On a battery vehicle, cables lie on the deck right up to its edge, next to a rear tyre 230 mm across; this guard keeps tyre and cables apart, and 800 are needed a year. Measured from the floor under the axle, with x along the vehicle and y outward, the axle is at z = 115 and the tyre runs from y = 292 to 352; the deck is a 10 mm mild steel plate with its top at z = 200 and a straight edge at y = 280, and it is painted after everything is joined to it. A plastic hood stands outside with its inner face at about y = 370, and the guard carries no load beyond thrown dirt and a cable leaning on it.

The guard has to close the space over the tyre and join a painted steel deck, so I make it from 3 mm S235 sheet, laser-cut, folded and welded on before painting. Its upright wall stands against the deck's edge at y = 280 and laps 6 mm down it, which gives the weld a seat. The wall leaves 9 mm to the tyre's inner face.

The roof's underside is at z = 242, 12 mm above the tread. It runs out to y = 358, 6 mm past the tyre and still 12 mm short of the hood. Flaps at both ends, about 100 mm ahead of and behind the axle, come down to z = 210, where the tyre has already curved away. That makes three bends from one blank, with the corners left open so that the folds don't collide.

The part in build123d (millimetres):

```python
"""Wheel arch."""

from functools import cache
from build123d import *

SIDES = (-1, 1)  # left, right
DECK_LOW = 190
DECK_EDGE = [(-752, 140, 20), (-450, 280, 100), (190, 280, 40), (318, 150, 20)]  # x, half width, corner radius
ARCH_T, ARCH_HALF, ARCH_Y, ARCH_TOP = 3, 100, 358, 245  # wheel arches
HOOD_RIM = 210


def outline(*corners):
    """A sketch through corners (x, y), or (x, y, radius) where rounded."""
    with BuildSketch(mode=Mode.PRIVATE) as sketch:
        Polygon(*[corner[:2] for corner in corners], align=None)
        for x, y, radius in (corner for corner in corners if len(corner) == 3):
            fillet(sketch.vertices().sort_by_distance((x, y, 0))[0], radius)
    return sketch.sketch


def folded(thickness, radius, *line):
    """The section of a sheet folded along this middle line, with that inside radius."""
    points = [Vector(*point) for point in line]
    ways = [(b - a).normalized() for a, b in zip(points, points[1:])]
    faces = {side: [] for side in SIDES}
    for point, before, after in zip(points, [ways[0], *ways], [*ways, ways[-1]]):
        mitre = Vector(0, 0, 1).cross(before + after) / (1 + before.dot(after))
        turn = before.cross(after).Z
        for side in SIDES:
            corner = point + mitre * (side * thickness / 2)
            faces[side].append((corner.X, corner.Y, radius + thickness * (side * turn < 0)) if abs(turn) > 1e-6 else (corner.X, corner.Y))
    return outline(*faces[-1], *faces[1][::-1])


ACROSS = Plane((0, 0, 0), x_dir=(1, 0, 0), z_dir=(0, -1, 0))  # spots are (x, z), heights run toward -Y


@cache
def make_wheel_arch():
    t, wall, top, corner = ARCH_T, DECK_EDGE[2][1] + ARCH_T / 2, ARCH_TOP - ARCH_T / 2, 9
    with BuildPart() as part:  # parts the tyre from the cables under the hood
        extrude(Plane.YZ * folded(t, t, (wall, DECK_LOW + 4), (wall, top), (ARCH_Y, top)), ARCH_HALF - corner, both=True)
        ends = folded(t, t, (-ARCH_HALF, HOOD_RIM), (-ARCH_HALF, top), (ARCH_HALF, top), (ARCH_HALF, HOOD_RIM))
        extrude(ACROSS.offset(-ARCH_Y) * ends, ARCH_Y - wall - corner, dir=(0, -1, 0))
    return part.part


result = make_wheel_arch()
```
